Your part is the lower half of the piston in a 25 mm pneumatic cylinder, 10,000 a year. In mm from the bore's axis and the piston's middle: x across, y along, z up.

- Above: the driver's saddle, flat at z 1. Four M3 × 8 screws from below at (±7.8, ±16), 4.5 in its threads. Two 3 × 8 dowels at (7.8, 9) and (−7.8, −9).
- Ends: plastic caps bear at y ±40. Their tongues, 7.6 wide and 6.8 high, centred at z −2.5, reach past 3 × 16 cross pins at y ±30.
- Outside: bearing shells, 22 inside, at y ±30, with 4.1 press studs in line with the pins from x ±8.2.
- Two magnets, 6 × 3, at x ±5 to ±8, y 0, z −3, each behind a 6.5 × 2 plug.

Thrust reaches 393 N, reversed at every stroke.

Only the holes interrupt the section, so I extrude a trough in 6063-T6, saw it to 80 mm, face and drill it.

The outside is a 22 mm circle for the shells, cut flat at z = 1 for the saddle. The trough is 8 mm wide, which gives the tongues 0.2 mm on each side, and goes down to z = −6.2.

The screw heads sink into 6 mm bores from below and clamp a 3.5 mm land. The dowel holes are reamed to 3 mm for 4.3 mm only and go on at 2.8 mm, so a dowel can't drop out. Two dowels share 393 N, which is 393 / (2 × 7.1) = 28 MPa in shear.

The cross-pin holes are 3 mm and widen to 4 mm from x = ±8, so the shells' studs press in behind the pins and shut them in. The magnet pockets are 6.1 mm wide and stop 1 mm short of the trough.

CAD program (build123d, mm):

```python
"""Piston body."""

from build123d import *

LEAD_IN = 0.3
BORE = 25
PISTON_D, PISTON_L, SPLIT_UP = 22, 80, 1
LOCK_D = 4
TROUGH_W, TROUGH_UP = 8, -6.2  # takes the piston caps' tongues
BOLT_X = 7.8
BOLT_Y = 16
BOLT_UP = -2.5
BOLT_HOLE = 3.4
BOLT_SEAT = 6
BOLTS = [(sx * BOLT_X, sy * BOLT_Y) for sx, sy in ((1, 1), (-1, 1), (-1, -1), (1, -1))]
PIN_D = 3
PIN_DRILL = 2.8
DOWEL_REAM = 4.3
DOWELS = [(BOLT_X, 9), (-BOLT_X, -9)]
PIN_Y, PIN_UP, PIN_L = 30, -2.5, 16
MAGNET_X = 5
MAGNET_UP = -3
MAGNET_HOLE = 6.1
ABOVE = (Align.CENTER, Align.CENTER, Align.MIN)
X = Vector(1, 0, 0)
Z = Vector(0, 0, 1)


def across(y):
    """The sketch plane (x, z) at y; its normal points to -y."""
    return Plane.XZ.offset(-y)


def patch(width, low, high, x=0, radius=0, mode=Mode.ADD):
    """A rectangle in the open sketch, centred on x, from low to high."""
    with Locations((x, (low + high) / 2)):
        if radius:
            RectangleRounded(width, high - low, radius, mode=mode)
        else:
            Rectangle(width, high - low, mode=mode)


def hole(at, way, d, depth, lead=0):
    """A hole in the open part, with a 90 degree lead-in at its mouth."""
    with Locations(Plane(at, z_dir=way)):
        Cylinder(d / 2, depth, align=ABOVE, mode=Mode.SUBTRACT)
        if lead:
            Cone(d / 2 + lead, d / 2 - lead, 2 * lead, align=ABOVE, mode=Mode.SUBTRACT)


def piston_section():
    with BuildSketch() as section:
        Circle(PISTON_D / 2)
        patch(BORE, SPLIT_UP, BORE, mode=Mode.SUBTRACT)
        patch(TROUGH_W, TROUGH_UP, BORE, mode=Mode.SUBTRACT)
        fillet(section.vertices(), 0.4)
    return section.sketch


with BuildPart() as body:
    extrude(across(0) * piston_section(), PISTON_L / 2, both=True)
    for x, y in BOLTS:
        hole((x, y, SPLIT_UP), -Z, BOLT_HOLE, PISTON_D)
        hole((x, y, BOLT_UP), -Z, BOLT_SEAT, PISTON_D)
    for x, y in DOWELS:
        hole((x, y, SPLIT_UP), -Z, PIN_DRILL, PISTON_D)
        hole((x, y, SPLIT_UP), -Z, PIN_D, DOWEL_REAM, LEAD_IN)
    for side in (1, -1):
        hole((PISTON_D / 2, side * PIN_Y, PIN_UP), -X, PIN_D, PISTON_D)
        for y in (PIN_Y, -PIN_Y):
            hole((side * PIN_L / 2, y, PIN_UP), X * side, LOCK_D, PISTON_D)
        hole((side * MAGNET_X, 0, MAGNET_UP), X * side, MAGNET_HOLE, PISTON_D)

result = body.part
```
